A robot's wrist tilts between two cheeks, and this one supports the side away from the drive. Put the origin on the tilt axis, with z = 0 on the inner face and the arm coming from −x.

A thin bearing, 20 × 27 × 4, sits on a hollow stub that ends 4 mm beyond z = 0. Its inner ring is 22.2 mm across and turns with the stub. A cable comes out of the stub and must get through to the outside, where a cover is held by two M3 screws at x = −26, y = ±12.

The cheek is carried by a block that reaches from x = −42 to −32 and is 44 mm high, with M3 threads at x = −37, y = ±13. Allow for 150 N on the bearing in any direction across the axis. The cover must lie flat over the whole outer face. We build 20 a year.

The bearing seat decides this plate. It needs 4 mm of depth for the ring and a shoulder behind it, so the cheek is 6 mm thick. The seat is bored to 26.99 mm for a press fit. The 2 mm shoulder is open to 24.5 mm, so it holds the outer ring, clears the turning inner ring and lets the cable through.

I mill it from 6061. At 150 N the seat sees 150 / (27 × 4) = 1.4 N/mm², so the outline follows the neighbours rather than strength. It is a 25 mm radius round the axis, which leaves 11.5 mm of metal outside the bearing, joined by straight flanks to a heel as high as the block.

The two screws into the block are countersunk, so the cover can lie flat over them. The cover's own M3 threads go right through the 6 mm.

The part in OpenSCAD (millimetres):

```openscad
// Fork idler cheek.

$fn = 96;

FORK_T = 6;
FORK_BLOCK = 10;
FORK_H = 44;
FORK_R = 25;
FORK_BACK = 42;
FORK_SCREW_Y = 13;
FORK_COVER_SCREWS = [for (y = [-12, 12]) [-26, y]];
IDLER_BEARING = [20, 27, 4];
IDLER_SHOULDER = 24.5;
SCREW = 3;
CLEAR = 3.4;
TIGHT = 0.02;
eps = 0.01;

// The cutters go down from z = 0.
module drilled(d, depth) {
    translate([0, 0, -depth])
        cylinder(d = d, h = depth + eps);
}

// A 45 degree cone, r wide at z = 0.
module flared(r, depth) {
    translate([0, 0, -depth])
        cylinder(r1 = r - depth, r2 = r + eps, h = depth + eps);
}

module countersunk(m, depth) {
    drilled(CLEAR, depth);
    flared(1.12 * m, 0.62 * m);
}

module bored(d, depth, lead_in = 0.5) {
    drilled(d, depth);
    flared(d / 2 + lead_in, 2 * lead_in);
}

module idler_seat(t) {
    bored(IDLER_BEARING[1] - TIGHT / 2, IDLER_BEARING[2], 0.3);
    drilled(IDLER_SHOULDER, t + eps);
}

FORK_SCREWS = [for (y = [-FORK_SCREW_Y, FORK_SCREW_Y]) [FORK_BLOCK / 2 - FORK_BACK, y]];

module fork_shape() {
    corner = 6;
    hull() {
        circle(FORK_R);
        for (s = [-1, 1])
            translate([corner - FORK_BACK, s * (FORK_H / 2 - corner)])
                circle(corner);
    }
}

module fork_idler_cheek() {
    difference() {
        translate([0, 0, -FORK_T])
            linear_extrude(FORK_T)
                fork_shape();
        idler_seat(FORK_T);
        for (p = FORK_SCREWS)
            translate([p[0], p[1], -FORK_T])
                rotate([180, 0, 0])
                    countersunk(SCREW, FORK_T + eps);
        for (p = FORK_COVER_SCREWS)
            translate(p)
                drilled(SCREW, FORK_T + eps);
    }
}

fork_idler_cheek();
```
